Between the upper shells and the lower side panels of a scrubbing robot a gap runs round the sides and back. Please design the band that closes it; 3,000 a year. Datum: the floor midway between the drive wheels, y to the rear.

- A sheet deck, top at z 206, has M4 nuts at x ±190, y −130, 30 and 170.
- The shells begin at z 210.5, 209.6 mm from the middle at the sides and 212.6 at the rear, 3.7 mm thick in front and 3 behind. The band must keep them from being pushed in.
- In front, the shell's edge slants from y −167, z 188 to y −152, z 210.5.
- The side panels end at z 185.5 ahead of y 94, and at z 147.5 behind y 122.
- Keep x ±185 free above the deck, back to y 200.

When docking, 42.5 kg at 0.1 m/s stops against this band on two 20 mm rubber feet at x ±105, z 188.

One U-shaped ABS moulding closes both sides and the back without a joint. Its wall is 3 mm. It is drawn upward with 0.7° of draft, which brings its upper edge in line with the shells.

The lower edge follows the side panels with a 0.5 mm gap: at z 186 along the sides, then down to z 148 at the rear. The upper edge is at z 209. That leaves 1.5 mm to the shells, enough to hide some scatter between covers. The front ends slant with the shell's edge.

On top a 3 mm ledge turns inward to x 185 and rests on the deck, where six M4 screws hold it. The shells hide the screws.

From the ledge a 2 mm lip rises 5 mm inside the shells. It is 0.3 mm clear of the front shell, so a push on the shell's edge ends there.

Docking brings 42.5 × 0.1² / 2 = 0.21 J, or 106 N mm a foot. On its own the band would take most of it, for it is far softer than the rubber. Each foot pushes 19.5 mm below the ledge, and so would twist the 61 mm wall and its 10 mm ledge over the 85 mm to the corner screw. With a torsion constant of 71 × 3³ / 3 = 640 mm⁴ and a shear modulus of 800 MPa, that is 19.5² × 85 / (800 × 640) = 0.063 mm/N. The wall would give by √(2 × 106 × 0.063) = 3.7 mm, under 58 N.

That would not break it, but the station's charging contacts have only 2 mm of travel left, so the band alone would stop the robot too late. The deck's designer is therefore asked for a steel angle behind each foot, 3 mm thick and 40 mm wide, and the band is not to be made before the deck has both. The deck's edge is cut back there for the water ports, so the angle's flat leg runs forward under the deck to y 170, and two M4 screws hold it at y 182. Its upright leg reaches down to z 175, with its face at y 209.4. The band's wall is left plain there. It leans, and so clears the angle by 0.3 mm at the top and by 0.5 mm at the height of the rubber foot.

The blow then goes into the rubber, at some 500 N/mm a foot, and into the deck. The deck's 2 mm sheet is free over its last 160 mm, and some 120 mm of its width bends behind each foot, 17 mm above the push. That is 17² × 160 / (210,000 × 120 × 2³ / 12) = 0.0028 mm/N. With the rubber's 0.002 mm/N, the two give by √(2 × 106 × 0.0048) = 1.0 mm. With the 0.5 mm gap the robot runs on by 1.5 mm, within the contacts' 2 mm.

The model, in CadQuery, which shows the band alone, without the two steel angles:

```python
"""Waist band."""

import math
import cadquery as cq

WALL = 3  # large mouldings
FRONT_WALL = 3.7  # the front shell, whose melt runs furthest
DRAFT = 0.7  # tall smooth walls
WIDE_SEAM = 1.5  # between covers that hang on opposite ends of a sheet frame
CLEAR_M4 = 4.5


def both(*points):
    """Each point and its mirror image across the robot's middle."""
    return [(side * p[0], *p[1:]) for p in points for side in (-1, 1)]


HALF, REAR = 210, 213  # at the waist
NOSE = -291
REAR_R = 25
SHELL_BASE = 180
SHELL_LOW = 188
WAIST = 209
SHELL_HEM = WAIST + WIDE_SEAM
LEG_Y = 189
BAND_LOW, BAND_REAR_LOW, BAND_NOSE, BAND_DROP = 186, 148, (-167, -152), (94, 122)
BAND_SCREWS = both((190, -130), (190, 30), (190, 170))

FAR = 400  # beyond the body, for cuts that run right through


def lean(z):
    """How far the shells' sides and back have drawn in at this height."""
    return (z - SHELL_BASE) * math.tan(math.radians(DRAFT))


def form(half, rear, low, high, inset, draft):
    """The body's sides and rounded back, drawn in by inset. It narrows by draft on the way up."""
    body = cq.Workplane("XY")
    for z in (low, high):
        d = inset + (z - low) * math.tan(math.radians(draft))
        x, y, r = half - d, rear - d, REAR_R - d
        body = (
            body.copyWorkplane(cq.Workplane("XY", origin=(0, 0, z)))
            .moveTo(-x, NOSE)
            .lineTo(x, NOSE)
            .lineTo(x, y - r)
            .tangentArcPoint((x - r, y), relative=False)
            .lineTo(r - x, y)
            .tangentArcPoint((-x, y - r), relative=False)
            .close()
        )
    return body.loft(ruled=True)


def band_form(inset):
    return form(HALF + 0.4, REAR + 0.4, BAND_REAR_LOW - 3, WAIST - inset, inset, DRAFT)


def across(*points):
    """An outline in (y, z) that runs right across the body."""
    return cq.Workplane("YZ", origin=(-FAR, 0, 0)).polyline(points).close().extrude(2 * FAR)


# All that lies under the band's lower edge
band_hem = (
    across(
        (-FAR, 0), (FAR, 0), (FAR, BAND_REAR_LOW),
        (BAND_DROP[1], BAND_REAR_LOW), (BAND_DROP[0], BAND_LOW), (-FAR, BAND_LOW),
    )
    .edges(cq.selectors.BoxSelector(
        (-1, BAND_DROP[0] - 1, BAND_REAR_LOW - 1), (1, BAND_DROP[1] + 1, BAND_LOW + 1)))
    .fillet(8)
)

# All that lies ahead of the band's slanted ends
run = (BAND_NOSE[1] - BAND_NOSE[0]) / (SHELL_HEM - SHELL_LOW)
band_nose = across(
    (-FAR, SHELL_LOW - 40),
    (BAND_NOSE[0] + 1.5 - 40 * run, SHELL_LOW - 40),
    (BAND_NOSE[0] + 1.5 + 40 * run, SHELL_LOW + 40),
    (-FAR, SHELL_LOW + 40),
)

# lip inside the shells
shell = (HALF - lean(WAIST), REAR - lean(WAIST), WAIST - 1, WAIST + 5)
lip_end = BAND_NOSE[1] + 8
spread = 2 * 8 * math.tan(math.radians(3))
lip_front = (
    cq.Workplane("XY", origin=(0, (lip_end - FAR) / 2, WAIST - 2))
    .rect(2 * FAR, lip_end + FAR)
    .workplane(offset=8)
    .rect(2 * FAR + spread, lip_end + FAR + spread)
    .loft(ruled=True)
)
lip = form(*shell, FRONT_WALL + 0.3, 2).cut(form(*shell, FRONT_WALL + 2.3, -2)).cut(lip_front)

# the rear wall stays plain inside, where two steel angles under the deck are to back it
cavity = band_form(WALL).faces(">Z").edges("not <Y").fillet(WALL / 2)

opening = (
    cq.Workplane("XY", origin=(0, (LEG_Y + 11 - FAR) / 2, WAIST - 5))
    .rect(2 * 185, LEG_Y + 11 + FAR)
    .extrude(6)
    .edges("|Z")
    .fillet(8)
)

band = band_form(0).union(lip).cut(cavity).cut(band_hem).cut(band_nose).cut(opening)

# round the foot of the lip
deck = band.faces("+Z").faces("<Z")
band = band.newObject(deck.val().innerWires()).edges().fillet(WALL / 4)

band = (
    band.copyWorkplane(cq.Workplane("XY", origin=(0, 0, WAIST)))
    .pushPoints(BAND_SCREWS)
    .circle(CLEAR_M4 / 2)
    .extrude(-5, combine="cut")
)

result = band
```
